This short horizontal member stiffens a side guard and holds the upper edge of its sheet panel. It fits between two mild steel uprights, 30 mm deep, whose facing sides are 880 mm apart. Its outer face has to be flush with theirs, because the panel lies flat across all three. The panel's top edge is 20 mm above the member's centre line, and one M4 screw holds it at mid-length on that line. Above the panel the guard is open, so people may lean there: allow 300 N at the middle. The same push may come on the upright at one end, which only two of these members in line carry at this height, over 2,000 mm from post to post. The frame is welded and painted. Four go into each machine, 120 a year.

A tube 30 mm deep matches the uprights on both faces. At 40 mm high its top edge lines up with the panel's, so the sheet is backed to within 8 mm of its edge, where people lean.

With 4 mm walls and 300 N at the middle of 880 mm, bending is 66 N m. Even on simple supports the stress is 19 MPa and the sag about 0.4 mm; the welded ends reduce both. A push on the upright is worse: 300 N at the middle of 2,000 mm gives 150 N m and 42 MPa, which mild steel still bears easily.

Mild steel suits the welded, painted frame. The tube is sawn square to 880 mm, and the uprights close its ends. The only other work is one M4 thread through the outer wall at mid-length, which keeps the panel's edge from rattling.

The part in build123d (millimetres):

```python
"""Middle rail."""

from functools import cache
from build123d import *

ONE_WALL = 18  # a hole this deep opens one wall of a tube
POST_Y = 1000
GUARD_T, GUARD_WALL, STILE_W = 30, 4, 120
MID_RAIL_H = 40


def on_x(x):
    """The plane across X whose points are (y, z)."""
    return Plane.YZ.offset(x)


def tube(plane, w, h, wall, length):
    """A length of hollow section about the plane."""
    with BuildSketch(plane) as section:
        RectangleRounded(w, h, 2 * wall)
        RectangleRounded(w - 2 * wall, h - 2 * wall, wall, mode=Mode.SUBTRACT)
    extrude(section.sketch, length / 2, both=True)


def holes(plane, points, d, depth=None):
    """Holes from a face, through all if no depth is given. A thread is a hole of its major diameter."""
    with Locations(plane):
        with Locations(*points):
            Hole(d / 2, depth)


@cache
def make_middle_rail():
    with BuildPart() as rail:
        tube(Plane.XZ, GUARD_T, MID_RAIL_H, GUARD_WALL, POST_Y - STILE_W)
        holes(on_x(GUARD_T / 2), [(0, 0)], 4, ONE_WALL)
    return rail.part


result = make_middle_rail()
```
